- Thumb cap for a small joystick on a teaching robot.
- Datum: the end of the joystick's stem, z = 0, with z upward.
- Stem: 4 mm round with two flats 3 mm apart. It tilts 23° in every direction about a pivot at z −14, and can be pressed down.
- The panel around it has a hole from z −6.7 to −4.1, 20.2 mm wide at the bottom and 20.3 mm at the top. A mound rings the hole, z −4.1 at radius 11, falling to z −6.5 at radius 15. The cap may touch neither at full tilt.
- Under the panel, the joystick's housing is 16 mm square and reaches up to z −9.8. The tilted cap must clear it too.
- It is fitted by hand from above, after the panel, and must not rattle or turn on the stem.
- 500 a year.

A thumb wants a broad top and the panel's hole wants a narrow neck, so the cap is a mushroom: 17.5 mm across at the rim, 9.4 mm at the neck. At 23° the neck passes the hole's edge with about 1 mm to spare, and the rim clears the mound by about 0.6 mm. The neck's lower end stays about 0.5 mm over the joystick's housing, before the stem is pressed. Sticks of this kind go down by up to about 0.5 mm, so a cap pressed at full tilt can touch the housing. Neck and socket must end 1 mm higher (CAP_SOCKET = 6), which leaves about 1.4 mm before the press.

The crown stands 5 mm over the stem's end and is dished by 1 mm to hold the thumb.

The socket is 7 mm deep and follows the stem's flats, which stops the cap from turning. It has 0.1 mm of play, but four small ribs, 0.6 mm wide, stand in by 0.2 mm across the stem. They crush as the cap is pushed on and take up the scatter of both pieces, so it holds without adhesive.

ABS suits both the push fit and the mould, which parts at the rim's widest line.

The part in CadQuery (millimetres):

```python
"""Joystick cap."""

import math
import cadquery as cq


def tan(angle):
    return math.tan(math.radians(angle))


CAP_D = 17.5
CAP_TOP = 11.5
CAP_H = 5
CAP_NECK = 9.4
POD_BOARD_TOP = -14.5


def turned(*points):
    """A profile of (r, z), revolved about z."""
    return cq.Workplane("XZ").polyline(points).close().revolve(360, (0, 0), (0, 1))


def peg(d, z0, z1, draft):
    """A cone that is d across at z0 and grows toward z1."""
    return turned((0, z0), (d / 2, z0), (d / 2 + abs(z1 - z0) * tan(draft), z1), (0, z1))


STICK_D, STICK_FLATS, STICK_TOP, CAP_SOCKET = 4, 3, 21, 7  # the joystick's stem, over its board
CRUSH, CRUSH_W, CRUSH_PLAY = 0.2, 0.6, 0.1  # the cap's crush ribs: their grip across the stem, their width, the play beside them
CAP_CROWN = CAP_TOP - POD_BOARD_TOP - STICK_TOP


def make_joystick_cap():
    """The stem's end lies on z = 0."""
    top, r = CAP_CROWN, CAP_D / 2
    cap = (
        cq.Workplane("XZ")
        .moveTo(0, top - 1)
        .threePointArc((3.2, top - 0.75), (r - 2.4, top))
        .threePointArc((r - 0.7, top - 0.8), (r, top - CAP_H / 2))
        .threePointArc((r - 0.7, top - CAP_H + 0.9), (r - 2.2, top - CAP_H))
        .lineTo(r - 2.6, top - CAP_H / 2 - 0.4)
        .lineTo(CAP_NECK / 2, top - CAP_H / 2 - 0.9)
        .lineTo(CAP_NECK / 2 - 0.3, -CAP_SOCKET)
        .lineTo(0, -CAP_SOCKET)
        .close()
        .revolve(360, (0, 0), (0, 1))
    )
    socket = (
        cq.Workplane("XY")
        .circle((STICK_D + CRUSH_PLAY) / 2)
        .extrude(-CAP_SOCKET)
        .intersect(
            cq.Workplane("XY").rect(STICK_FLATS + CRUSH_PLAY, 2 * STICK_D).extrude(-CAP_SOCKET)
        )
    )
    ribs = (  # a crush rib on each side of the stem
        cq.Workplane("XY")
        .rarray(STICK_FLATS - CRUSH + 1, 1, 2, 1)
        .rect(1, CRUSH_W)
        .extrude(-CAP_SOCKET)
    )
    end_ribs = (
        cq.Workplane("XY")
        .rarray(1, STICK_D - CRUSH + 1, 1, 2)
        .rect(CRUSH_W, 1)
        .extrude(-CAP_SOCKET)
    )
    cap = cap.cut(socket.cut(ribs).cut(end_ribs))
    return cap.cut(peg(STICK_FLATS - 0.4, 1.1 - CAP_SOCKET, -CAP_SOCKET, 45))


result = make_joystick_cap()
```
